The folding push handle of a 100 kg cleaning robot turns on two pins, one at each side, which makes 6,000 a year. Each pin stands on the outside of a 2 mm steel post and is held by an M6 x 12 screw from within; counting outward from the post, it passes an 18.5 mm thick plastic block with a 10.1 mm bore, then the handle's 5 mm strip with a 10.3 mm bore, which needs 1 mm of play on either face. When someone pushes the robot up a ramp the raised handle levers against an 8 mm stop, 18 mm from the pin's axis, and loads the pin with about 1.2 kN across; wet hands and detergent are normal.

Pushing on the raised handle loads the pin far more than the push itself, so the question is where it bends. The block supports it up to 18.5 mm, and the strip's middle lies at most 4.5 mm farther out. That gives 1,200 x 4.5 = 5,400 N mm at the block's face, or 55 MPa on a solid 10 mm section. But the plastic gives, so the moment still grows inside the block. If the block alone holds the pin, its load on the pin falls evenly from 1,200 / 18.5 + 6 x 1,200 x 13.75 / 18.5² = 354 N/mm at the face, by 31 N/mm for each mm inward. The moment then peaks about 4 mm in, at some 7,700 N mm. There the 5 mm tap drill leaves a section modulus of 92 mm³, which makes 84 MPa. The stress is highest 5.5 mm in, where the M6 thread ends: some 7,500 N mm on the 85 mm³ left around its 6 mm diameter, or 88 MPa. Stainless 303 yields at about 190 MPa, so the pin holds.

The section is solid at the face because the tapped hole ends 17 mm from the post. Its M6 thread is 13 mm deep, enough for the 10 mm of screw that reaches in.

The shank is 25.5 mm long: block, strip and twice the play. A 21 mm head keeps the strip on and still clears the stop. It is only 1.6 mm thick, so little stands out at the robot's side. The pin is turned from stainless 303 bar, with small chamfers at the foot and the head's rim.

The model, in CadQuery:

```python
"""Handle pin."""

import cadquery as cq

BLIND = {4: (3.3, 9, 12), 5: (4.2, 11, 14), 6: (5, 13, 17)}  # blind threads: tap drill, depth of the thread and of the hole
HANDLE_X = 211.5
HANDLE_T = 5
HANDLE_PLAY = 1  # on either face of each hub; it takes up the scatter of the bent handle and of the frame
SHEET = 2
POST_X = 190

HANDLE_BLOCK_L = HANDLE_X - POST_X - SHEET - HANDLE_PLAY
PIN_L = HANDLE_BLOCK_L + HANDLE_T + 2 * HANDLE_PLAY
PIN_PROFILE = [(9, 0), (10, 0.5), (10, PIN_L), (21, PIN_L), (21, PIN_L + 1.1), (20, PIN_L + 1.6)]

size = 6
core, thread, depth = BLIND[size]

pin = (
    cq.Workplane("XZ")
    .polyline([(0, 0), *[(d / 2, z) for d, z in PIN_PROFILE], (0, PIN_PROFILE[-1][1])])
    .close()
    .revolve(360, (0, 0), (0, 1))
    .cut(cq.Workplane("XY").circle(size / 2).extrude(thread))
    .cut(cq.Workplane("XY").circle(core / 2).extrude(depth))
)

result = pin
```
